Two upright legs on a mower frame end in open steel box tube, 40 × 60 mm outside with 3 mm walls and 6 mm outer corner radii. Each end needs a closure that keeps rain, grass and wash water out of the leg for the machine's life. It carries no load beyond a knock, it must not stand out past the tube's sides, and 600 are needed a year.

Only sealing matters here, so the cap is a flat plate of S235, laser-cut and welded all round to the tube's end. A plastic plug could work loose, and the frame is being welded anyway.

The plate is 38 × 58 mm, 1 mm inside the tube's outline on every side. That step gives the weld a corner to lie in and keeps the bead from standing out past the leg. The opening is 34 × 54 mm, so the cap still rests on 2 mm of wall all round. Its 5 mm corners follow the tube's 6 mm corners at the same 1 mm step.

At 2 mm the plate is thick enough to weld to a 3 mm wall without burning through easily. The cap is coated together with the frame.

The part in OpenSCAD (millimetres):

```openscad
// Leg cap.

$fn = 96;

LEG = [40, 60, 3];
CAP_T = 2;
CORNER_R = 5;

// A flat laser-cut plate, centred, with rounded corners.
module make_plate(size, r, t) {
    linear_extrude(height = t)
        offset(r = r)
            square([size[0] - 2 * r, size[1] - 2 * r], center = true);
}

make_plate([LEG[0] - 2, LEG[1] - 2], CORNER_R, CAP_T);
```
